- Outer skin for the middle of a free-flooding tow body, between a nose and a tail fairing, both 170 mm across.
- Datum: the nose fairing's rear edge. The tail fairing starts 465 mm aft.
- Two aluminium bulkheads, 161.4 mm across, support the ends. One reaches to 10 mm aft of the datum; the other starts at 455 mm.
- Steel spacers, 8 mm across, stand on the frame and pass through the skin: on top at 120 and 230 mm, at the bottom at 270 and 320 mm.
- The frame inside reaches a radius of 79.3 mm.
- It goes from cold sea to a sunlit deck, some 40 K.
- It must flood at launch and empty at recovery, with hardly any air left at the crown. It carries no tow load and should weigh almost nothing in water.
- Six a year.

The shell is turned and bored from standard HDPE pipe, 180 by 10.7 mm, as none is made at 170 mm; then it needs only milling. HDPE is slightly lighter than seawater. Its drawback is growth: about 0.15 mm per metre and kelvin. It is held near its middle, at most 269 mm from an end: 269 mm × 40 K gives 1.6 mm, and the aluminium frame follows 0.2 mm of that.

So the shell is cut to 462 mm, with a 1.5 mm gap at each fairing. Only the two spacers nearest the middle locate it, in 8.3 mm holes. The outer two pass through 10 mm holes and let it move.

So long and thin a tube doesn't stay accurate inside as it is turned, so both ends are bored last, to 162.2 mm over 12 mm. They slide on the bulkheads with 0.4 mm all round.

Two windows of 44 by 60 mm in the belly let water in and out; their corners have a 12 mm radius, so that no crack starts there. Two 6 mm holes near the crown let out all but a film of air less than 2 mm deep.

The part in CadQuery (millimetres):

```python
"""Mid shell. Two spacers near its middle hold it. Its ends are bored to size, and slide on the bulkheads as it warms.

z = 0 is its fore end, 1.5 mm aft of the nose fairing's rear edge; z points aft and y up.
Names that end in _AT are measured from the nose's tip, 250 mm ahead of that edge."""

import math

import cadquery as cq

HULL_D = 170
HULL_R = HULL_D / 2
SKIN = 4
NOSE_SEAM_AT = 250
TAIL_SEAM_AT = 715
SEAM_GAP = 1.5  # the mid shell grows so much at each end in the sun
SHELL_AT, SHELL_L = NOSE_SEAM_AT + SEAM_GAP, TAIL_SEAM_AT - NOSE_SEAM_AT - 2 * SEAM_GAP
SHELL_SEAT_D = 162.2
SHELL_SEAT_L = 12
SPACER_FIT = 8.3
SPACER_ROOM = 10
WINDOW_AT, WINDOW_L, WINDOW_X, WINDOW_W, WINDOW_CORNER = 420, 60, 38, 44, 12  # flood windows
VENT_D = 6
VENT_ANGLES = (76, 104)
VENT_AT = 685
STRAP_HOLES_AT = (370, 480)
ANODE_HOLES_AT = (520, 570)


def radial(radius, angle, z):
    """A place on a round face, its z pointing outward."""
    x, y = math.cos(math.radians(angle)), math.sin(math.radians(angle))
    return cq.Plane(origin=(radius * x, radius * y, z), xDir=(0, 0, 1), normal=(x, y, 0))


def holes(places, d, depth):
    """Holes that run down each place's z."""
    tools = cq.Workplane("XY")
    for place in places:
        tools = tools.add(cq.Workplane(place).circle(d / 2).extrude(-depth))
    return tools.combine()


SHELL_FIXED_HOLES = [radial(HULL_R, 90, STRAP_HOLES_AT[1] - SHELL_AT), radial(HULL_R, 270, ANODE_HOLES_AT[0] - SHELL_AT)]
SHELL_FREE_HOLES = [radial(HULL_R, 90, STRAP_HOLES_AT[0] - SHELL_AT), radial(HULL_R, 270, ANODE_HOLES_AT[1] - SHELL_AT)]
SHELL_VENTS = [radial(HULL_R, angle, VENT_AT - SHELL_AT) for angle in VENT_ANGLES]

windows = (
    cq.Workplane("XZ")
    .pushPoints([(side * WINDOW_X, WINDOW_AT - SHELL_AT) for side in (-1, 1)])
    .rect(WINDOW_W, WINDOW_L)
    .extrude(HULL_R)
    .edges("|Y")
    .fillet(WINDOW_CORNER)
)
fore_seat = cq.Workplane("XY").circle(SHELL_SEAT_D / 2).extrude(SHELL_SEAT_L)
aft_seat = fore_seat.translate((0, 0, SHELL_L - SHELL_SEAT_L))

result = (
    cq.Workplane("XY")
    .circle(HULL_R)
    .circle(HULL_R - SKIN)
    .extrude(SHELL_L)
    .cut(windows)
    .cut(fore_seat)
    .cut(aft_seat)
    .cut(holes(SHELL_FIXED_HOLES, SPACER_FIT, SKIN + 1))
    .cut(holes(SHELL_FREE_HOLES, SPACER_ROOM, SKIN + 1))
    .cut(holes(SHELL_VENTS, VENT_D, SKIN + 1))
)
```
